A gantry's cross beam can be set in height along two upright posts and is then clamped. At each post a part joins the beam's back to the post's front; 400 a year. Origin: the beam's back face, at its mid-height and on the post's centreline. Millimetres.

- Beam: 60 high, with M5 threads 7 deep at ±28 sideways and ±8 up. The guide rods along its front stand out 2.5 above and below it.
- Post: 40 wide, its face 15 behind the beam, with a central slot for M6 sliding nuts.
- Between part and post lies a plastic glide, 36 wide and 5 thick, as long as the part. It must not shift sideways, and is held by M3 screws at (11, -22) and (-11, 22).
- The clamping bolts are worked from the front, with the beam in place.
- Load: up to 9 N m tilting the beam forward.

Clamping from the front decides the layout. The beam and its guide rods hide everything within 32.5 mm of its middle, and an M6 head needs 5 more, so the two clamping bolts sit at +38 and -40. That makes the plate 99 mm high. Their heads sink 6 mm into the front face.

The plate is milled from 6061, 76 wide and 13 thick, and anodised. Across its back runs a channel 3 deep and 36.05 wide. The glide fits in it with 0.05 mm of play and stands out 2 mm, so only plastic touches the post.

The four M5 screws to the beam go in from the back before the beam is hung. Their counterbores are 7 deep and leave 6 mm under the heads. The glide's M3 threads lie between the bolts.

The tilting load of 9 N m over bolts 78 apart is 115 N, little for M6.

The model, in build123d:

```python
"""Post plate. Its face toward the beam lies on x = 0."""

from build123d import *

CLEAR = {3: 3.4, 4: 4.5, 5: 5.5, 6: 6.6, 8: 9}
SINK = {3: 6.5, 4: 8, 5: 10, 6: 11, 8: 14}
POST_GAP, POST_PLATE_T, POST_PLATE_W, POST_PLATE_Z, POST_BOLT_Z = 15, 13, 76, (-50, 49), (-40, 38)
POST_PLATE_SCREWS = [(y, z) for y in (-28, 28) for z in (-8, 8)]
GLIDE_W = 36
GLIDE_T = 5
GLIDE_SCREWS = [(11, -22), (-11, 22)]
GLIDE_X, POST_BOLT_SUNK = POST_GAP - GLIDE_T, 6
X, Y, Z = Vector(1, 0, 0), Vector(0, 1, 0), Vector(0, 0, 1)
DOWN = (Align.CENTER, Align.CENTER, Align.MAX)
CUT = Mode.SUBTRACT


def facing(point, way, along=None):
    """A place whose z looks along way and whose x along along."""
    return Location(Plane(origin=point, z_dir=way, x_dir=along or (Y if abs(way.X) > 0.9 else Y.cross(way) if abs(way.Y) < 0.01 else Z.cross(way))))


def block(x, y, z, mode=Mode.ADD):
    """A box between two values on each axis."""
    with Locations(tuple(sum(v) / 2 for v in (x, y, z))):
        Box(*(abs(b - a) for a, b in (x, y, z)), mode=mode)


def span(size):
    return -size / 2, size / 2


def drill(d, depth, way, *points):
    """Holes into faces that look along way."""
    with Locations(*[facing(p, way) for p in points]):
        Cylinder(d / 2, depth, align=DOWN, mode=CUT)


def counterbore(m, sink, depth, way, *points):
    drill(CLEAR[m], depth, way, *points)
    drill(SINK[m], sink, way, *points)


def pad(wide, high, corner, length, way, point, along=None, mode=Mode.ADD):
    """A rectangle with round corners, raised along way; a pocket if it is cut with a negative length."""
    with BuildSketch(Plane(facing(point, way, along))) as outline:
        RectangleRounded(wide, high, corner) if corner else Rectangle(wide, high)
    extrude(outline.sketch, amount=length, mode=mode)


with BuildPart() as plate:
    pad(POST_PLATE_W, POST_PLATE_Z[1] - POST_PLATE_Z[0], 6, POST_PLATE_T, X, (0, 0, sum(POST_PLATE_Z) / 2))
    block((GLIDE_X, POST_PLATE_T), span(GLIDE_W + 0.05), POST_PLATE_Z, CUT)
    counterbore(6, POST_BOLT_SUNK, POST_PLATE_T, -X, *[(0, 0, z) for z in POST_BOLT_Z])
    counterbore(5, POST_PLATE_T - 6, POST_PLATE_T, X, *[(POST_PLATE_T, y, z) for y, z in POST_PLATE_SCREWS])
    drill(3, GLIDE_X, -X, *[(0, y, z) for y, z in GLIDE_SCREWS])

result = plate.part
```
